- One sheet of the stator stack in an eight-pole servo motor. The stack is 81 mm long and carries a three-phase winding.
- Housing: aluminium bore of 112.00 mm, heated for assembly; the cold stack must be 0.09 mm tight in it.
- Rotor: 65 mm outside diameter, with a 0.5 mm air gap.
- Clocking: a 4 mm dog point reaches in to 54.9 mm from the axis, straight below it, while the stack slides past.
- Winding: about 850 mm² of copper in the whole cross-section, in wire 1.2 mm thick, with 0.25 mm liners.
- Field alternates at 133 Hz at rated speed and 333 Hz at top speed.
- Low cogging matters, because the motor positions a robot arm.
- Sheets must hold together as a stack before winding.
- 486,000 a year at 162 a motor.

At nearly half a million a year this is a progressive-die part. I take 0.5 mm M400-50A: thinner sheet would lose less at 333 Hz, but the rated point is at 133 Hz, and 0.35 mm would need 231 sheets.

The outside is 112.09 mm for the shrink fit and the bore 66 mm for the air gap. Thirty-six slots against eight poles give 72 small cogging steps a turn; 48 slots would give 48.

The teeth have parallel flanks 3.2 mm apart, so the flux density stays even along them. Each slot holds about 63 mm², which the copper fills to 37 %, leaving room for liners and easy winding. The slot mouths are 2 mm, enough for the wire. About 6 mm of back iron remains behind the slots.

Six half-round notches take weld seams. They and the 4.4 mm keyway, which reaches in to 54.7 mm radius, lie behind teeth, where the back iron is deepest.

CAD program (CadQuery, mm):

```python
"""Lamination."""

from math import cos, radians, sin, tan
import cadquery as cq

STATOR_D, STATOR_BORE = 112, 66
SHRINK = 0.09
SHEET_T = 0.5
SLOTS = 36
TOOTH_W, SLOT_MOUTH, SLOT_NECK_R, SLOT_END_R = 3.2, 2, 34, 47.5
SEAM_NOTCHES, SEAM_NOTCH_D = 6, 3
STACK_KEYWAY = (4.4, 1.3)


def polar(radius, angle):
    return radius * cos(radians(angle)), radius * sin(radians(angle))


SLOT_LEAN = 180 / SLOTS  # the teeth have parallel flanks, so each slot wall leans by half a pitch
SLOT_END_HALF = SLOT_END_R * sin(radians(SLOT_LEAN)) - TOOTH_W / 2


def slot_wall(x):
    return x * tan(radians(SLOT_LEAN)) - TOOTH_W / 2 / cos(radians(SLOT_LEAN))


def slot_body(start):
    """A pear-shaped slot on +x, from the radius start outward, with its mouth into the bore."""
    x, y = polar(SLOT_END_HALF, 90 + SLOT_LEAN)
    return (
        cq.Workplane("XY")
        .moveTo(start - 2, -SLOT_MOUTH / 2)
        .lineTo(start, -SLOT_MOUTH / 2)
        .lineTo(start, -slot_wall(start))
        .lineTo(SLOT_END_R + x, -y)
        .threePointArc((SLOT_END_R + SLOT_END_HALF, 0), (SLOT_END_R + x, y))
        .lineTo(start, slot_wall(start))
        .lineTo(start, SLOT_MOUTH / 2)
        .lineTo(start - 2, SLOT_MOUTH / 2)
        .close()
        .extrude(SHEET_T)
    )


slot = slot_body(SLOT_NECK_R).val()
slots = (
    cq.Workplane("XY")
    .polarArray(0, SLOT_LEAN, 360, SLOTS)
    .eachpoint(lambda loc: slot.moved(loc))
)

# the notches for the weld seams and the keyway lie behind teeth
notches = (
    cq.Workplane("XY")
    .polarArray(STATOR_D / 2, 0, 360, SEAM_NOTCHES)
    .circle(SEAM_NOTCH_D / 2)
    .extrude(SHEET_T)
)
keyway = (
    cq.Workplane("XY")
    .center(0, -STATOR_D / 2)
    .rect(STACK_KEYWAY[0], 2 * STACK_KEYWAY[1])
    .extrude(SHEET_T)
    .edges("|Z")
    .fillet(0.25)
)

sheet = (
    cq.Workplane("XY")
    .circle((STATOR_D + SHRINK) / 2)
    .circle(STATOR_BORE / 2)
    .extrude(SHEET_T)
    .cut(slots)
    .cut(notches)
    .cut(keyway)
)

result = sheet
```
